This is the insulating body of a 400 A, 690 V three-pole fuse switch, bolted upright to a flat plate. Heights run from the fuses' middle, depths from the plate.

- Bolts: two M8 on a level line, 135 to 155 mm apart.
- Terminals: six, at 0 and ±65 mm across. Copper feet lie 32 mm out, 49 to 69 mm up and down. Each carries a copper bar, 30 × 5 mm, that reaches 117 mm, and on it a steel pressure plate, 30 × 4 mm, held by an M5 screw from behind at 72 mm.
- Cable clamps: boxes 39 × 30 mm, centred at 101 mm, tightened to 14 N·m.
- Hoods: one over the upper terminals and one over the lower, seated 85.5 mm out. Each has four 3.5 mm tapping screws, ±32.5 mm across, at 76.6 and 99 mm.
- Arc chutes: one at each upper terminal. Their feet stand 27 mm out, 75 to 82 mm up, 17 to 19.3 mm either side of the terminal's middle.
- Terminal covers: one on each end, let 3 mm into it from 67.3 mm out.
- Fuse cover: hooks with 12.3 mm bores and 8.4 mm mouths, 96.6 mm either side. Their axis is 108 mm down, 73 mm out. They lift off only near 60° open.
- Cover's phase lips: 33.1 to 34.6 mm either side, back to 86.1 mm out, between fuses 60 mm wide.
- Cover's lock: a T-head 82.7 to 92.8 mm up and 80 to 84 mm out, which slides between 23.5 and 35.5 mm right of the middle.
- Cover's detents: a nose on either side clicks into the flank, 24 mm up and 82 mm out.
- Air path between phases: 8 mm.
- Volume: 20,000 a year.

One part has to insulate six live terminals and carry a hinge. I mould it in flame-retardant PA6-GF30, with side walls and pivots included. At 20,000 a year, slides for the flanks cost less than two more tools and their joints.

Fixing slots of 28 × 9 mm, centred 146 mm apart, cover the whole range of bolt spacings. The floor lies 27 mm out and is hollow behind, which keeps the walls thin. The terminal screws seat 27.4 mm out, so their heads stay well over 8 mm from the plate.

Fuses 60 mm wide at 65 mm centres leave only 5 mm between them. A plain wall there would leave a short way round its edge. A lip 1.2 mm thick at its root therefore rises to 98 mm out and passes the cover's lip by 98 − 86.1 = 11.9 mm, which alone exceeds 8 mm.

Each 12 mm pivot has a flat that leaves 8 mm. The hook's 8.4 mm mouth slips over it only when the two line up, near 60°.

The model, in CadQuery:

```python
"""Base, lying on its back: x runs across, y up from the fuses' middle, z out from the plate."""

import cadquery as cq

HALF = 104.7
WALL, THIN, DRAFT, PLAY = 2.5, 2, 0.5, 0.3
PITCH = 65
POLES, PHASE = (-PITCH, 0, PITCH), PITCH / 2
PILOT = 2.8
BOSS = 7.5
GRIP = 12
END, FLANK, RIM, LEDGE, FLOOR, SEAT = 128, 103.4, 88, 85.5, 27, 32
BACK = FLOOR - WALL
NOTCH_Y, NOTCH_Z = 125, 67
CHANNELS = ((-PHASE + 1, PHASE - 1), (PHASE + 1, 91))
BAY_X, BAY_Y, SIDE_X = 100.3, 45, (92.7, 101)
PIER_HALF, PIER_Y, PIT_Y, GATE_HALF = 20.6, (70, 111.5), (85.5, 117.2), 16.5
CELLS_Y = ((72.3, 83), (85.5, 108.3))
FIX_PITCH, FIX_D, FIX_SLOT, SLOT_X, HOLE_X, WELL_Z = 25, 9, 28, 73, 81, 12.5  # M8 bolts, 25 apart as on NH2 bases
SOCKET_R = 9.5  # room for a 13 mm socket
TOWER_X, TOWER_WALLS = (22, 34), (-4, 22, 36, 48, 59)
BACK_RIB_X, DRILL_MARKS = 17, [(7, 100), (71, 100)]
BACK_BOSSES = {10: [(0, 0), (PHASE, -55), (-PHASE, 55)], 3.4: [(-PHASE, 18), (-PHASE, 30), (0, 28), (0, -26), (PHASE, -30)]}  # by bore
WAIST_HALF, WAIST_Y, WAIST_AT, WAIST_R = 16, (88, 115), (12.5, 103), 8
VENT_END, VENT_GAP, SEAM_Z, BAND_Z = 42, 14, 15.6, 20
PORTHOLE_Y, PORTHOLE_Z, SLIT_Y, LATCH_WINDOW = (96, 105, 114.5), 70, (117.5, 122), ((83, 88), (81.5, 84.5))
CURVED_SLOT, FLANK_HOLES = ((82, 77), (80.5, 63), (85, 47)), [(107, 64, 4.5), (117, 64, 2.5), (0, 62, 2.5)]
VENTS = ((75, 2, 0), (69, 2, 0), (64.5, 2, VENT_GAP), (60, 2, VENT_GAP), (53, 3.5, 0), (45.5, 3.5, 0), (38, 3.5, 0), (31.5, 2.5, 0))
RINGS = ((107, 26, 10), (83, 34, 8), (50, 41, 7))
PIVOT = (-108, 73)
PIN_D = 12
PIN_FLAT = 2
PIN_WALL = 102
HOOK_SLOT, HOOK_DEPTH = (-77, -BAY_Y + 1), 52
BASE_LAP = (PHASE - 1, PHASE + 0.2)
LAP_END = 45
LAP_TOP = 98
COPPER = 3
FORK_Y = (49, 69)
TAIL_T = 5
TAIL_HALF = 15
TAIL_Z = SEAT + COPPER
BOLT_Y = 72
CLAMP_Y = 101
SPRING_Y = (52, 66)
STEEL = 4
PLATE_Z = TAIL_Z + TAIL_T
BOLT_CLEAR = 5.5
BOLT_SEAT = 27.4
BOLT_CUP = 19.4
WASHER_D = 15
CHUTE_Y = (62, 82)
CHUTE_LEG = 7
HOOD_SCREW = (PHASE, 99)
LOW_SCREW = (PHASE, 76.6)
FRAME_Y = (-93, 148)
FRAME_Z = 94
STEM_X = (23.5, 29.5)
TEE_Y, TEE_Z, LOCK_PLAY = (82.7, 92.8), (LEDGE - 1.5, LEDGE - 5.5), 0.6
DETENT = (24, 82)


def about(half, middle=0):
    return middle - half, middle + half


def patch(sketch, xs, ys, mode="a"):
    """A rectangle in the sketch."""
    middle = (sum(xs) / 2, sum(ys) / 2)
    return sketch.push([middle]).rect(abs(xs[1] - xs[0]), abs(ys[1] - ys[0]), mode=mode).reset()


def draw_out(sketch, zs, draft=DRAFT):
    """Extrudes a sketch from one level to another; it narrows on the way by the draft."""
    return cq.Workplane(origin=(0, 0, zs[0])).placeSketch(sketch).extrude(zs[1] - zs[0], taper=draft)


def block(xs, ys, zs, draft=DRAFT):
    return (
        cq.Workplane(origin=(sum(xs) / 2, sum(ys) / 2, zs[0]))
        .rect(abs(xs[1] - xs[0]), abs(ys[1] - ys[0]))
        .extrude(zs[1] - zs[0], taper=draft)
    )


def rounds(points, d, zs, draft=DRAFT):
    return cq.Workplane(origin=(0, 0, zs[0])).pushPoints(points).circle(d / 2).extrude(zs[1] - zs[0], taper=draft)


def symmetric(body, xs, ys, plane):
    """Keeps the part of the body within xs and ys and mirrors it."""
    return body.intersect(block(xs, ys, (-1, LAP_TOP + 1), draft=0)).mirror(plane, union=True)


def both_ends(body):
    """The body and its twin, half a turn about the middle of the base."""
    return body.union(body.rotate((0, 0, 0), (0, 0, 1), 180))


def flank_openings():
    """Vents, curved slots and holes of one flank."""
    xs = (BAY_X - 1, HALF)
    depth = xs[0] - xs[1]
    flank = cq.Workplane("YZ", origin=(HALF, 0, 0))
    # The opening in the flank over a pivot
    openings = (
        flank.moveTo(PORTHOLE_Y[1], LEDGE)
        .lineTo(PORTHOLE_Y[2], LEDGE)
        .lineTo(PORTHOLE_Y[2], PORTHOLE_Z)
        .lineTo(PORTHOLE_Y[0], PORTHOLE_Z)
        .radiusArc((PORTHOLE_Y[1], LEDGE), 20)
        .close()
        .extrude(depth)
    )
    for z, width, start in VENTS:
        openings = openings.union(block(xs, (start, VENT_END), about(width / 2, z), draft=0))
    openings = openings.union(block(xs, about(4.5, DETENT[0]), about(2, DETENT[1]), draft=0))
    openings = openings.union(block(xs, SLIT_Y, (PORTHOLE_Z, LEDGE), draft=0))
    openings = openings.union(block(xs, *LATCH_WINDOW, draft=0))
    start, middle, end = CURVED_SLOT
    curved = cq.Workplane("YZ", origin=(HALF, 0, 0)).moveTo(*start).threePointArc(middle, end).offset2D(2.5)
    openings = openings.union(curved.extrude(depth))
    for y, z, d in FLANK_HOLES + [(y, z, d / 2 - 0.5) for y, z, d in RINGS]:
        hole = cq.Workplane("YZ", origin=(HALF, y, z)).circle(d / 2).extrude(depth)
        openings = openings.union(hole)
    return openings.mirror("XZ", union=True)


def bolt_wells(grow, zs):
    """The two wells in the floor that take the heads of the fixing bolts."""
    room = SOCKET_R + grow
    inner, step, outer = 53 - grow, HOLE_X - room, HOLE_X + room
    end = FIX_PITCH + room
    corners = [(inner, -room), (step, -room), (step, -end), (outer, -end), (outer, end), (inner, end)]
    well = cq.Sketch().polygon(corners + corners[:1]).vertices("not >X").fillet(6).reset()
    return both_ends(draw_out(well, zs))


def fixing_slots(grow, zs):
    slots = (
        cq.Workplane(origin=(0, 0, zs[0]))
        .pushPoints([(SLOT_X, 0), (SLOT_X, FIX_PITCH)])
        .slot2D(FIX_SLOT + 2 * grow, FIX_D + 2 * grow)
        .pushPoints([(HOLE_X, -FIX_PITCH)])
        .circle(FIX_D / 2 + grow)
        .extrude(zs[1] - zs[0], taper=DRAFT)
    )
    return both_ends(slots)


def phase_lap(xs, end, zs):
    # The phase walls of base and cover pass each other with bevelled lips: 14 round them from one link's end plate to the next
    return block(xs, about(end), zs).faces(">Z").edges("|Y").chamfer(PLAY)


lap = phase_lap(BASE_LAP, LAP_END, (LEDGE, LAP_TOP))
base = block(about(FLANK), about(END), (0, RIM))

# raised border and rings on the flank
border = block((HALF - WALL, HALF), (0, END - 0.7), (0, RIM), draft=0)
border = border.cut(block((HALF - WALL - 1, HALF + 1), (-1, NOTCH_Y - 1.5), (BAND_Z, LEDGE), draft=0))
for y, z, d in RINGS:
    border = border.union(cq.Workplane("YZ", origin=(HALF, y, z)).circle(d / 2).extrude(-WALL))
border = border.union(block((HALF - WALL, HALF), about(1.2, RINGS[1][0]), (BAND_Z, RINGS[1][1]), draft=0))
base = base.union(border)
base = base.cut(block((HALF - 0.8, HALF), (0, END), about(0.6, SEAM_Z), draft=0))
base = base.cut(block((FLANK - 1, HALF), (VENT_GAP, VENT_END), about(1.7, FLOOR), draft=0))
base = base.cut(block(about(HALF + 1), (NOTCH_Y - 0.2, END + 1), (RIM, NOTCH_Z)))

# Front: channels, fuse bay and clamp pits between hollow piers
base = base.cut(block(about(CHANNELS[1][1] + 0.1), about(END), (RIM, LEDGE)))
base = base.cut(block((PITCH, BAY_X), about(BAY_Y), (RIM, FLOOR)))
for x, channel in zip(POLES[1:], CHANNELS):
    base = base.cut(block(channel, about(PIER_Y[0]), (LEDGE, FLOOR)))
    base = base.cut(block(about(PIER_HALF, x), (FORK_Y[0], PIT_Y[1]), (LEDGE, FLOOR)))
    base = base.cut(block(about(PIER_HALF - 0.6, x), (PIT_Y[0], PIT_Y[1] - 0.6), (FLOOR, WALL)))
    base = base.cut(block(about(GATE_HALF, x), (CLAMP_Y, END), (LEDGE, WALL)))
    base = base.cut(block(channel, (PIT_Y[1] + WALL, END + 2), (LEDGE, WALL)))
    for ys in ((FORK_Y[0], SPRING_Y[0] - PLAY), (SPRING_Y[1] + PLAY, FORK_Y[1])):
        base = base.union(block(about(TAIL_HALF + 1, x), ys, (FLOOR, SEAT)))
    base = base.union(block(about(TAIL_HALF + 1, x), (CHUTE_Y[1] + PLAY, PIT_Y[0] - 0.5), (FLOOR, TAIL_Z)))
    base = base.union(block(about(BOLT_CUP / 2 + 1, x), about(BOLT_CUP / 2 + 1, BOLT_Y), (FLOOR, BOLT_SEAT + WALL)))
    rest = patch(cq.Sketch(), about(6.5, x), (BOLT_Y - 1.5, BOLT_Y + 6.5)).vertices().fillet(2).reset()
    base = base.union(draw_out(rest, (FLOOR, TAIL_Z)))
    for side in about(TAIL_HALF + PLAY + 1.5, x):  # nibs that locate bar, pressure plate and the chute's feet
        for y in (CHUTE_Y[1] - CHUTE_LEG - 1.5, CHUTE_Y[1] + 1.5):
            base = base.union(block(about(1.5, side), about(1.3, y), (FLOOR, PLATE_Z + STEEL)))
for xs in ((PIER_HALF + THIN, PHASE - 1), (PHASE + 1, PITCH - PIER_HALF - THIN)):
    base = base.cut(block(xs, (PIER_Y[1], END), (LEDGE, WALL)))
base = base.cut(block((PITCH, CHANNELS[1][1] - THIN), (PIN_WALL, PIT_Y[1]), (LEDGE, FLOOR)))  # a double wall behind the pivot

# Back: hollow under the floor, cores of piers and flanks
base = base.cut(block(about(SIDE_X[0] - WALL), about(CELLS_Y[0][1]), (0, BACK)))
cell = PHASE - PIER_HALF - THIN + 0.3
base = base.cut(block(about(cell, PHASE), CELLS_Y[0], (0, LEDGE - WALL)))
for xs in ((PHASE - cell, PHASE - 0.6), (PHASE + 0.6, PHASE + cell)):  # one rib between plain cells
    base = base.cut(block(xs, CELLS_Y[1], (0, LEDGE - WALL)))
base = base.union(rounds([HOOD_SCREW, LOW_SCREW], BOSS, (LEDGE - WALL, LEDGE - GRIP - THIN)))
base = base.cut(rounds([HOOD_SCREW, LOW_SCREW], PILOT, (LEDGE, LEDGE - GRIP)))
base = base.cut(block(SIDE_X, about(BAY_Y), (0, BACK)))
base = base.cut(block(SIDE_X, (BAY_Y + THIN, END - WALL), (0, NOTCH_Z - WALL)))
base = base.cut(block(SIDE_X, (BAY_Y + THIN, NOTCH_Y - THIN), (0, LEDGE)))
for end, z in ((PIN_WALL - THIN, LEDGE - WALL), (PIT_Y[1], BACK)):
    base = base.cut(block((PITCH + PHASE - cell, SIDE_X[1]), (CELLS_Y[0][0], end), (0, z)))

# waisted mouths of the cores, label seats and drill marks, left shallow
mouths = cq.Sketch()
for x in (PHASE, PHASE + PITCH):
    patch(mouths, (x - WAIST_HALF, min(x + WAIST_HALF, SIDE_X[0] + 1)), WAIST_Y)
waists = [(side, WAIST_AT[1]) for x in POLES[1:] for side in about(WAIST_AT[0], x)]
mouths.push(waists).circle(WAIST_R, mode="s").reset()
patch(mouths, about(8.5, PHASE), (CELLS_Y[1][1] - 1, END), "s")
patch(mouths, about(7, PHASE), (WAIST_Y[1] - 4, WAIST_Y[1] + 1))
patch(mouths, about(1, PHASE), CELLS_Y[1], "s")
mouths.push(DRILL_MARKS).rect(4.5, 1.6).reset()
mouths.push(DRILL_MARKS).rect(1.6, 4.5).reset()
base = base.cut(draw_out(mouths.clean(), (0, 1), draft=0))

bolts = [(x, BOLT_Y) for x in POLES[1:]]
base = base.union(rounds(bolts, BOLT_CUP, (BACK, BACK - 5)))
base = base.cut(rounds(bolts, WASHER_D + 0.8, (BACK - 5, BOLT_SEAT)))
base = base.cut(rounds(bolts, BOLT_CLEAR, (BACK, TAIL_Z), draft=0))
base = symmetric(base, about(END + 1), (0, END + 1), "XZ")
base = base.union(lap)
base = base.union(block((HALF - WALL, HALF), (BAY_Y, BAY_Y + WALL), (BAND_Z, LEDGE), draft=0))  # rib over the vents
base = base.cut(flank_openings())
base = symmetric(base, (0, END + 1), about(END + 1), "YZ")

# Fixing wells on their feet; towers, ribs and bosses of the back
base = base.union(bolt_wells(WALL, (BACK, WELL_Z - WALL)))
base = base.union(fixing_slots(THIN, (WELL_Z - WALL, 0)))
base = base.cut(bolt_wells(0, (FLOOR, WELL_Z)))
base = base.cut(fixing_slots(0, (0, WELL_Z)))
for s in (1, -1):
    base = base.union(block([s * x for x in TOWER_X], (s * (TOWER_WALLS[0] - 1), s * (TOWER_WALLS[-1] + 1)), (BACK, 0)))
    for a, b in zip(TOWER_WALLS, TOWER_WALLS[1:]):
        base = base.cut(block(about(4.2, s * sum(TOWER_X) / 2), (s * (a + 0.8), s * (b - 0.8)), (0, BACK)))
    base = base.union(block(about(1, s * BACK_RIB_X), about(CELLS_Y[0][1] + 1), (BACK, 4)))
for d, points in BACK_BOSSES.items():
    base = base.union(rounds(points, d + 3.6, (BACK, BACK - 5)))
    base = base.cut(rounds(points, d, (BACK - 5, BACK)))

# Pivots with a flat; slots that the hinge hooks enter, thickened where the open cover stops
pin = patch(cq.Sketch().circle(PIN_D / 2), about(PIN_D), (-PIN_FLAT, PIN_D), "i")
pin.push([(0, 1.6)]).circle(1.5, mode="s").reset()
for s in (1, -1):
    base = base.union(block((s * (SIDE_X[0] - 0.5), s * (BAY_X + 1)), (HOOK_SLOT[0] - 9, HOOK_SLOT[0]), (RIM, RIM + THIN)))
    base = base.cut(block((s * (SIDE_X[0] + 0.8), s * (SIDE_X[1] - 0.8)), HOOK_SLOT, (LEDGE, RIM), draft=0))
    base = base.cut(block((s * SIDE_X[0], s * (BAY_X - 0.4)), (-BAY_Y - 3, HOOK_SLOT[1]), (RIM, HOOK_DEPTH)))
    base = base.union(
        block((s * (BAY_X + 0.1), s * (HALF - WALL - PLAY)), (FRAME_Y[0] + 6, PIER_Y[1]), (RIM, FRAME_Z + 1))
    )  # lip that the cover overlaps
    base = base.union(cq.Workplane("YZ", origin=(s * SIDE_X[0], *PIVOT)).placeSketch(pin).extrude(s * 6.5))

# Pocket for the lock's head
base = base.union(
    block(about(cell + 0.5, PHASE), (TEE_Y[0] - 1 - THIN, TEE_Y[1] + 1 + THIN), (LEDGE - WALL, TEE_Z[1] - 1 - THIN))
)
base = base.cut(
    block((STEM_X[0] - LOCK_PLAY, PITCH - STEM_X[0] + LOCK_PLAY), (TEE_Y[0] - 1, TEE_Y[1] + 1), (LEDGE, TEE_Z[1] - 1))
)

result = base
```
